This wall closes the back of a dark, 40 °C plate chamber and carries its moving parts. x runs from the instrument's left side, z from the bench.

The chamber's folded tray leaves x=16 to 412, z=58 to 158. M3 screws enter from its sides at z=72 and 128, and from the lid at x=60, 280 and 385.

- Drawer, z=109: rail screws M3 every 50 mm from x=75 to 375; 5 mm idler post at x=401.7; NEMA 14 motor at x=35.7, with 1.5 mm of belt adjustment.
- 5 mm stop pin at (54.8,119.5), hit with 35 N (0.18 N m / 5.1 mm).
- Two read heads, z=85 and 136.5: 6 mm rods at x=250 and 275, NEMA 11 motor at x=232.
- Board: M3 at x=270 and 380, z=73 and 143.
- 10 mm cable bushes: (100,74), (100,147.5), (180,71), (180,149), (393,72), (393,142).
- Cable shelf, M3: (122,146.5), (158,146.5). M6 probe: (195,88).

150 a year.

Drawer and read heads must stay in line with each other, so one flat plate carries the rail, the rods and all three motors. It is laser-cut from 6 mm aluminium. The seats are then drilled and reamed, and the threads drilled and tapped, in a jig, which sets rail and rods to the same reference. A drill alone cuts too wide for a press fit of 0.03 mm. It is black against stray light.

The thickness follows from the screws in its edges: a 3 mm hole in a 6 mm edge leaves 1.5 mm on each side.

The rod seats are 5.97 mm for 6 mm rods, and those for idler post and stop pin 4.97 mm for 5 mm, so all are pressed in. The stop pin stands 10.5 mm above the rail's middle, where it clears the 12 mm rail and meets the carriage.

The belt motor's opening and its four screw holes are slots, 1.5 mm longer than high, so the motor slides to tighten the belt.

The part in FreeCAD (millimetres):

```python
"""Chamber wall."""

import FreeCAD as App
import Part
from FreeCAD import Vector

X, Y, Z = Vector(1, 0, 0), Vector(0, 1, 0), Vector(0, 0, 1)
WALL = 4
PAN_Z = 52
FLOOR_Z = PAN_Z + WALL
SHEET, PLATE_T = 2, 6
BOX_X = (14, 414)
WALL_Y = 180
REAR_Y = WALL_Y + PLATE_T
CHAMBER_Z = 158
AIR_PROBE = (195, 88)
PINS = [(280, 30), (280, WALL_Y + 3)]
LID_SCREWS = [(x, y) for x in (60, 385) for _, y in PINS]
CHAMBER_EDGE_Z = (72, 128)
SEATS = (108, 185, 235)  # assay plate, source plate, tip rack
STROKE = 295
BLOCK_X = 80
BLOCK_L = 45.4
RAIL_X = 225
RAIL_SCREWS = [-150 + 50 * k for k in range(7)]
IDLER_X = BLOCK_X + STROKE + BLOCK_L / 2 + 4  # its post is the outer stop
STOP_D, STOP_SEAT, STOP_UP = 5, 4.97, 10.5
STOP_X = BLOCK_X - (BLOCK_L + STOP_D) / 2
BELT_SPAN = 366
TAKE_UP = 1.5
MOTOR_X = IDLER_X - BELT_SPAN
NEMA11 = (28, 32, 23, 2.5, 22, 2.5)
NEMA14 = (35, 34, 26, 3, 22, 4)
AXIS_X = 290  # the optical axis and the row of tips
HEAD_Z = (136.5, 85)
RODS = (-40, -15)
ROD_SEAT = 5.97
HEAD_SCREW_X = -58
CABLE_SHELF_SCREWS = [(122, 146.5), (158, 146.5)]
BOARD_HOLES = [(a, b) for a in (-55, 55) for b in (-35, 35)]
CHAMBER_BOARD = (325, 108)
CHAMBER_PASSES = [(100, 147.5), (100, 74), (180, 149), (180, 71), (393, 142), (393, 72)]  # two fibres, two detectors, fan, heater
PASS_D = 10


def slabs(a, b, places, w, h, r):
    """Rounded rectangles in x, z, from y = a to b, one at each place."""
    shapes = []
    for x, z in places:
        box = Part.makeBox(w, b - a, h, Vector(x - w / 2, a, z - h / 2))
        edges = [e for e in box.Edges if abs(e.CenterOfMass.y - (a + b) / 2) < 1e-6]
        shapes.append(box.makeFillet(r, edges))
    return shapes


def holes(axis, a, b, places, d):
    """Cylinders from a to b, one at each place. Along X the places lie in y, z; along Y in x, z; along Z in x, y."""
    shapes = []
    for u, v in places:
        if axis == X:
            base = Vector(a, u, v)
        elif axis == Y:
            base = Vector(u, a, v)
        else:
            base = Vector(u, v, a)
        shapes.append(Part.makeCylinder(d / 2, b - a, base, axis))
    return shapes


def around(centre, offsets):
    return [(centre[0] + a, centre[1] + b) for a, b in offsets]


def corners(motor, centre=(0, 0)):
    """Where a motor's screws stand; two across the corners hold the small ones."""
    signs = [(1, 1), (-1, -1), (1, -1), (-1, 1)][:4 if motor[0] > 30 else 2]
    return around(centre, [(a * motor[2] / 2, b * motor[2] / 2) for a, b in signs])


def rear_wall(bottom, top, levels, edge_screws, board):
    """The plate, with the seats of its drawer's drive, and the holes for a board and for the screws in its side edges."""
    a, b, y = BOX_X[0] + SHEET, BOX_X[1] - SHEET, (WALL_Y, REAR_Y)
    plate = Part.makeBox(b - a, PLATE_T, top - bottom, Vector(a, WALL_Y, bottom))
    bottom_corners = [e for e in plate.Edges
                      if abs(e.CenterOfMass.y - (WALL_Y + REAR_Y) / 2) < 1e-6
                      and abs(e.CenterOfMass.z - bottom) < 1e-6]
    plate = plate.makeFillet(SHEET + 0.4, bottom_corners)

    cuts = []
    for z in (SEATS[k] + 1 for k in levels):
        cuts += holes(Y, *y, [(RAIL_X + x, z) for x in RAIL_SCREWS], 3)
        cuts += holes(Y, *y, [(IDLER_X, z), (STOP_X, z + STOP_UP)], STOP_SEAT)
        cuts += slabs(*y, [(MOTOR_X - TAKE_UP / 2, z)], 23 + TAKE_UP, 23, 11)  # the motor slides in slots to tighten the belt
        cuts += slabs(*y, corners(NEMA14, (MOTOR_X - TAKE_UP / 2, z)), 4.4 + TAKE_UP, 4.4, 2)
    cuts += holes(Y, *y, around(board, BOARD_HOLES), 3)
    for x in (a, b - 11):
        cuts += holes(X, x, x + 11, [(WALL_Y + 3, z) for z in edge_screws], 3)
    return plate.cut(cuts)


y = (WALL_Y, REAR_Y)
wall = rear_wall(FLOOR_Z + SHEET, CHAMBER_Z, [0], CHAMBER_EDGE_Z, CHAMBER_BOARD)

cuts = []
for z in HEAD_Z:
    cuts += holes(Y, *y, [(AXIS_X + x, z) for x in RODS], ROD_SEAT)
    cuts += holes(Y, *y, [(AXIS_X + HEAD_SCREW_X, z)], 22.2)
    cuts += holes(Y, *y, corners(NEMA11, (AXIS_X + HEAD_SCREW_X, z)), 2.9)
cuts += holes(Y, *y, CHAMBER_PASSES, PASS_D)
cuts += holes(Y, *y, CABLE_SHELF_SCREWS, 3)
cuts += holes(Y, *y, [AIR_PROBE], 6)
cuts += holes(Z, CHAMBER_Z - 9, CHAMBER_Z, [(x, WALL_Y + 3) for x, _ in (PINS + LID_SCREWS)[1::2]], 3)

result = wall.cut(cuts)
Part.show(result)
```
